At the rear of a low transport cart, the floor pan has to hang from a roof rail on each side, and the rear panel needs something firm to screw to. Take the inside face of that panel and the shop floor as datums. The pan's top is 34 mm up and has a 20.3 mm long slot, right at the panel, to locate the piece. The rail is a 25 mm square tube with its underside at 186 mm, and it ends 23 mm ahead of the panel. Two M5 screws come through the panel on the rail's centre line, at 75 and 160 mm. A caster sweeps to within 25 mm of the panel up to 100 mm high. Someone standing on the rear bumper pulls the piece down with about 1,000 N. It works in dry halls, and we need 400 a year.

The pan hangs below the rail, but the rail stops 23 mm short of the panel, so the piece must reach forward at the top. I bend one strip of 4 mm S235 into an upright and a 40 mm arm. The arm overlaps the rail's underside by 17 mm. At 40 wide the strip leaves 7.5 mm beside the rail on each side for a fillet weld.

The pull acts 21 mm behind the rail's end. That gives 1,000 × 21 = 21 N m on 40 × 4²/6 = 107 mm³, or 197 MPa. The steel yields at 235, so I wouldn't go thinner.

The upright lies flat against the panel and takes only 4 mm of the 25 beside the caster. A 20 mm tab locates it in the pan for welding, and at 3.5 long it stays inside a 4 mm pan. The M5 holes are tapped straight into the strip, with five turns of thread, so nobody has to hold a nut behind the panel.

The part in build123d (millimetres):

```python
"""Tail post. Hangs the pan's rear from a rail, and carries the rear panel. Origin: on the floor under the panel's back."""

from build123d import *

SKIRT_Z, DECK_Z = 30, 213
SKIN = 2  # roof sheet, which lies on the rail
PAN_T = 4
FLOOR_Z = SKIRT_Z + PAN_T
TUBE = 25
RAIL_Z = DECK_Z - SKIN - TUBE / 2
RAIL_UNDER = RAIL_Z - TUBE / 2
POST_T = 4
TAIL_POST_W, TAIL_POST_ARM, TAIL_SCREW_Z = 40, 40, (75, 160)
TAB_L = 20
TAB_H = 3.5
DOWN = (Align.CENTER, Align.CENTER, Align.MAX)


def bent(plane, points, t, r):
    """The section of a sheet, t thick, whose middle runs through the points, with inside radius r."""
    line = [Vector(p) for p in points]
    ways = [(b - a).normalized() for a, b in zip(line, line[1:])]
    lefts = [Vector(-w.Y, w.X) for w in ways]
    mitres = [lefts[0], *((a + b) / (1 + a.dot(b)) for a, b in zip(lefts, lefts[1:])), lefts[-1]]
    left, right = ([p + m * way * t / 2 for p, m in zip(line, mitres)] for way in (1, -1))
    with BuildSketch(plane) as section:
        Polygon(*left, *right[::-1], align=None)
        for k in range(1, len(line) - 1):
            inner, outer = (left[k], right[k]) if ways[k - 1].cross(ways[k]).Z > 0 else (right[k], left[k])
            fillet(section.vertices().sort_by_distance(inner)[0], r)
            fillet(section.vertices().sort_by_distance(outer)[0], r + t)
    return section.sketch


middle, top = -POST_T / 2, RAIL_UNDER - POST_T / 2
with BuildPart() as post:
    extrude(bent(Plane.YZ, [(middle, FLOOR_Z), (middle, top), (-TAIL_POST_ARM, top)], POST_T, POST_T), TAIL_POST_W / 2, both=True)
    with Locations((0, middle, FLOOR_Z)):
        Box(TAB_L, POST_T, TAB_H, align=DOWN)
    with Locations(*[Pos(0, middle, z) * Rot(90, 0, 0) for z in TAIL_SCREW_Z]):
        Hole(2.5, POST_T)

result = post.part
```
